- We need 800 pads a year, two per valve, to keep heat in a vacuum valve's bonnet. One lies on its top face, one beneath; both should be the same piece.
- Datum: the valve's bore axis, z from its lower flange, mm.
- Bonnet: 80 C, flat faces at z 105 and 38. Its far edge has a radius of 189 about (15, -341).
- Heater mat on the top face: 100 C, 1.5 thick. Corners of radius 10 at (-128, -294) and (158, -294), far edge of radius 150 about (15, -341).
- The mat's lead patch, 20 x 12 at (110, -291), stands 4.5 above it and must stay uncovered. Switches lie nearer the bore.
- Spacers, 7 across flats, on both faces: (-230, -305), (0, -520), (210, -305), (0, -270).
- Jacket inside: z 123 and 27.
- It carries only its own weight, either way up. The upper pad is glued to the mat, the lower one to the bonnet.

The pad has to cover a 100 C mat and avoid everything else that stands on the bonnet. Silicone foam bears that heat. A flat outline without holes can be cut from strip on a steel-rule die, which is cheap enough for 800 a year.

- **Thickness 8 mm:** the lower side sets it. The bonnet is 11 mm from the jacket there, so 3 mm stays free and the foam is not crushed. Above the mat, 8.5 mm stays free.
- **Far edge, radius 165 mm:** it reaches 15 mm past the mat, so the mat's hot edge is covered too.
- **Straight edge at y -300:** it passes 3 mm behind the lead patch. The price is a 16 mm strip of bare mat.
- **Width 407 mm:** the pad runs well past the mat on both sides, yet stays about 11 mm or more from every spacer. One outline therefore serves both faces, laid the same way up. Turned over, it would cover the spacer at (210, -305), so the foam is bought without adhesive, and the glue goes on the underside of the upper pad and on the top of the lower one.

The part in build123d (millimetres):

```python
"""Insulation. x and y are the valve's; z counts from the pad's underside, at 106.5 on the mat and at 30 beneath the bonnet."""

from math import acos, atan2, cos, degrees, hypot, radians, sin
from build123d import *

def polar(r, angle, about=(0, 0)):
    return about[0] + r * cos(radians(angle)), about[1] + r * sin(radians(angle))


ARM, ARM_ANGLE, SWING = 280, 40, 75
PIVOT = polar(-ARM, ARM_ANGLE)
PARKED = polar(ARM, ARM_ANGLE - SWING, PIVOT)
FOAM_T = 8
FOAM_PLAN = [(-205, -310, 10), (-205, -345, 10), (*PARKED, 165), (182, -310, 10)]


def wrapped(plan):
    """Each circle of a plan as (centre, radius, the angle at which the outline meets it, the angle that it turns)."""
    circles = [(*c, 0)[:3] for c in plan]
    normals = [degrees(atan2(b[1] - a[1], b[0] - a[0]) - acos((a[2] - b[2]) / hypot(b[0] - a[0], b[1] - a[1])))
               for a, b in zip(circles, circles[1:] + circles[:1])]
    return [((x, y), r, start, (end - start) % 360 - 360 * (r < 0))
            for (x, y, r), start, end in zip(circles, normals[-1:] + normals, normals)]


def outline(plan):
    arcs = [[polar(r, start + turn * k / 2, centre) for k in range(3)] for centre, r, start, turn in wrapped(plan)]
    edges = []
    for arc, after in zip(arcs, arcs[1:] + arcs[:1]):
        if arc[0] != arc[2]:
            edges.append(Edge.make_three_point_arc(*arc))
        edges.append(Edge.make_line(arc[2], after[0]))
    return Face(Wire(edges))


def prism(plan, low, high, mode=Mode.ADD, plane=Plane.XY, taper=0):
    extrude(plane.offset(low) * outline(plan), high - low, dir=plane.z_dir, taper=taper, mode=mode)


plan = FOAM_PLAN
thickness = FOAM_T

with BuildPart() as flat:
    prism(plan, 0, thickness)

result = flat.part
```
